Job: carry two charging contacts at the back of a mobile robot and close the service hatch behind them. Quantity: 100 a year.

The robot's skirt is a cone, 251.5 mm in radius at 112 mm above the floor, narrowing upward by 0.7 degrees. Take that height, at the rear centre, as the datum. The hatch is 104 wide and 46 high about it. Threaded M3 inserts sit in the skirt at 31 up and 48 to either side, and at 31 down on the centre line.

The contacts are brass bars, 32 wide, 8 high and 6 thick, each with an M4 thread in its middle. They lie level, 13.5 above and below the datum, and must stand at least 4 mm proud. Their M4 × 8 screws come from inside and hold the cable lugs. The dock presses each contact with 20 N. They carry 24 V and 10 A, indoors, and technicians take the plate off to reach the fuses.

The plate must hug a cone, insulate, and hold two bars in pockets. At 100 a year a mould for that isn't worth making, so it is printed in PA12 powder and painted.

It is 140 × 78 mm and 3 mm thick, which overlaps the hatch by 18 mm at the sides and 16 above and below. With both contacts pressed, 40 N across the 46 mm opening bends it with 40 × 46 / 4 = 460 N mm. Beside the pockets that gives about 3 MPa.

Each contact lies in a flat-floored pocket with 0.2 mm of play all round, so that it can't turn on its single screw. In the middle the upper pocket is 1.2 mm deep and the lower 1.5, and at the ends both are about 0.5 shallower, as the plate curves away. The bars still stand at least 4.4 mm proud. Behind it a 10 mm boss restores 3 mm of material round the screw. Clamped through those 3 mm of PA12 alone, the cable lug would come loose as the plastic creeps, and at 10 A the joint would then heat up. So both screw holes are 6 mm wide, each for a brass bush 6 mm across, 4.3 in the bore and 3.3 long. That is longer than the plastic is thick, even where print and paint add 0.2 mm, so that lug, bush and bar are clamped metal on metal. Powder and paint leave the holes a little small, so they are drilled out to 6 mm after painting, and the bushes are pushed in. Under a lug 1 mm thick, the M4 × 8 screw still reaches 8 − 3.3 − 1 = 3.7 mm into the bar. Between the bars lie 19 mm of plastic.

The three M3 heads sit in counterbores 1.4 mm deep, with 1.6 mm left beneath them.

The part in FreeCAD (millimetres):

```python
"""Charging plate. The origin lies on the floor, on the robot's upright axis; z points up and +y to the rear, so the brief's datum is at (0, 251.5, 112)."""

import math
import FreeCAD as App
import Part
from FreeCAD import Vector

CLEAR = {2: 2.4, 2.5: 2.9, 3: 3.4, 4: 4.5, 5: 5.5, 6: 6.6, 8: 9}
BASE_D = 505
GROUND_CLEARANCE = 28
DRAFT = 0.7
CHARGE_PLATE, CHARGE_Z, CONTACT, CONTACT_PITCH = (140, 78, 3), 112, (32, 8, 6), 27


def tan(degrees):
    return math.tan(math.radians(degrees))


def centred_box(z, size, start, end, more=0):
    """A box centred on x = 0 and the height z, from start to end along y."""
    wide, high = size[0] + 2 * more, size[1] + 2 * more
    return Part.makeBox(wide, end - start, high, Vector(-wide / 2, start, z - high / 2))


def rod(d, start, end, z):
    return Part.makeCylinder(d / 2, end - start, Vector(0, start, z), Vector(0, 1, 0))


def skirt_radius(z):
    return BASE_D / 2 - (z - GROUND_CLEARANCE) * tan(DRAFT)


def inward(degrees, z, r):
    """A point so many degrees from the front, and the direction from it to the base's axis."""
    a = math.radians(degrees)
    outward = Vector(math.sin(a), -math.cos(a), 0)
    return outward * r + Vector(0, 0, z), outward * -1


CHARGE_SCREWS, CHARGE_SEAT = ((169, CHARGE_Z + 31), (191, CHARGE_Z + 31), (180, CHARGE_Z - 31)), 1.6  # degrees and z; the plate under their heads
CONTACT_SEAT = round(skirt_radius(CHARGE_Z) + 1.6, 1)
CONTACT_BUSH = 6  # hole for the brass bush between cable lug and contact, drilled to size after painting


def make_charge_plate():
    wide, high, thick = CHARGE_PLATE
    low, top = CHARGE_Z - high, CHARGE_Z + high

    # Conical shell that follows the skirt, trimmed to the plate's outline
    base = Vector(0, 0, low)
    outer = Part.makeCone(skirt_radius(low) + thick, skirt_radius(top) + thick, top - low, base)
    inner = Part.makeCone(skirt_radius(low), skirt_radius(top), top - low, base)
    block = centred_box(CHARGE_Z, (wide, high), 200, 300)
    block = block.makeFillet(14, [e for e in block.Edges if e.BoundBox.YLength > 99])
    plate = outer.cut(inner).common(block)

    # Contact pockets, with bosses behind them
    for z in (CHARGE_Z - CONTACT_PITCH / 2, CHARGE_Z + CONTACT_PITCH / 2):
        plate = plate.cut(centred_box(z, CONTACT, CONTACT_SEAT, 300, 0.2))
        plate = plate.fuse(rod(10, CONTACT_SEAT - 3, CONTACT_SEAT - 0.5, z))
        plate = plate.cut(rod(CONTACT_BUSH, 240, 300, z))

    # Counterbored screw holes
    for a, z in CHARGE_SCREWS:
        at, along = inward(a, z, skirt_radius(z) + thick)
        start = at - along * 0.2
        plate = plate.cut(Part.makeCylinder(6.4 / 2, thick - CHARGE_SEAT + 0.2, start, along))
        plate = plate.cut(Part.makeCylinder(CLEAR[3] / 2, thick + 0.9, start, along))

    return plate.removeSplitter()


result = make_charge_plate()
Part.show(result)
```
